The hand of a small picking robot hangs on this part, between the last wrist joint and the servo that works the fingers.

Datum: the centre of the wrist's output horn; x points forward along its axis, z up. The horn is 20.5 mm wide with eight M2 threads, 2 mm deep, on a 16 mm circle and a boss 8 mm wide and 2 high. The finger servo's case lies from x = 10.5 to 44.5 and from z = -11.25 to 35.25, and is 28.5 mm wide, centred. Each side has M2.5 threads at x = 21.5 and 33.5, z = 4 and 28, and a cable socket at x = 15.5, z = 16 whose plug needs 7 × 13 mm. The finger housing starts at x = 44.5.

The tip, 169 mm ahead of the horn, may carry 0.75 kg; the hand itself adds about 0.3 N m. Damp; ten a year.

A horn face and two case sides at right angles to it make a U, so this is laser-cut and bent from 2.28 mm 5052 sheet, which bends cold without cracking, then anodised.

The moment at the horn is 0.75 × 9.81 × 0.169 + 0.3 = 1.5 N m. With only 2 mm of thread in the horn, I use all eight screws; the worst then pulls with 4 × 1.5 / (8 × 0.016) = 47 N. An 8.2 mm hole centres the web on the boss. Between web and servo 8.2 mm stays free for the screw heads.

The legs stand 28.8 mm apart for a 28.5 mm case. That lets the servo slide in, and the eight side screws then spring the legs onto it. Each leg has a 7 × 13 mm window for the plug and ends at x = 43, 1.5 mm short of the finger housing.

CAD program (OpenSCAD, mm):

```openscad
// Gripper bracket. From the wrist roll horn to both sides of the gripper servo.

$fn = 96;
eps = 0.01;

SHEET = 2.28;     // thickness
BEND_R = 2.5;     // inner bend radius
CLEAR_2 = 2.2;    // clearance hole for M2
CLEAR_2_5 = 2.7;  // clearance hole for M2.5
LEG_PLAY = 0.15;  // a side, between leg and servo; the side screws spring the legs in

// Gripper servo
SMALL_WIDE = 28.5;
SMALL_SIDE = [[-4, -28], [-11, -23]];
SMALL_SOCKET = [-16, -29];
SMALL_BOSS = 8;
SMALL_CIRCLE = 16;

PLUG_WINDOW = [13, 7];
PLUG_WINDOW_R = 1.2;
GRIP_SERVO_X = 44.5;
GRIP_WEB_HALF = 13;
GRIP_CHEEK = [[7, -13], [14, -22], [28, -22], [32, -26], [43, -26], [43, 33], [10, 33], [7, 30], [7, 13]];
GRIP_CHEEK_R = 1.5;
GRIP_LENGTH = 43;

half = SMALL_WIDE / 2 + LEG_PLAY;
plug_x = GRIP_SERVO_X + SMALL_SOCKET[1];
plug_z = -SMALL_SOCKET[0];

// Round holes, evenly spaced on a circle
module ring_of(circle, count, d) {
    for (k = [0 : count - 1])
        rotate(360 * k / count)
            translate([circle / 2, 0])
                circle(d = d);
}

// Space between the bend centres, seen along z
module bend_core() {
    translate([SHEET + BEND_R, BEND_R - half])
        square([GRIP_LENGTH, 2 * (half - BEND_R)]);
}

// Web, bends and legs, seen along z; the legs run on past the cheeks
module folded_sheet() {
    difference() {
        offset(r = BEND_R + SHEET) bend_core();
        offset(r = BEND_R) bend_core();
    }
}

// Outline in x and z; the web end runs on past the sheet
module cheek_outline() {
    web_end = -2 * GRIP_CHEEK_R;
    offset(r = GRIP_CHEEK_R) offset(delta = -GRIP_CHEEK_R)
        offset(r = -GRIP_CHEEK_R) offset(delta = GRIP_CHEEK_R)
            polygon(concat(
                [[web_end, GRIP_WEB_HALF], [web_end, -GRIP_WEB_HALF]],
                GRIP_CHEEK
            ));
}

module cheek() {
    difference() {
        cheek_outline();

        // Plug window
        translate([plug_x, plug_z])
            offset(r = PLUG_WINDOW_R)
                square([PLUG_WINDOW[1] - 2 * PLUG_WINDOW_R,
                        PLUG_WINDOW[0] - 2 * PLUG_WINDOW_R], center = true);

        // Side screws
        for (y = SMALL_SIDE[0], z = SMALL_SIDE[1])
            translate([GRIP_SERVO_X + z, -y])
                circle(d = CLEAR_2_5);
    }
}

difference() {
    intersection() {
        translate([0, 0, -50])
            linear_extrude(height = 100)
                folded_sheet();
        rotate([90, 0, 0])
            linear_extrude(height = 2 * (half + SHEET) + 2, center = true)
                cheek();
    }

    // Horn boss and horn screws
    translate([-eps, 0, 0])
        rotate([90, 0, 90])
            linear_extrude(height = SHEET + 2 * eps) {
                circle(d = SMALL_BOSS + 0.2);
                ring_of(SMALL_CIRCLE, 8, CLEAR_2);
            }
}
```
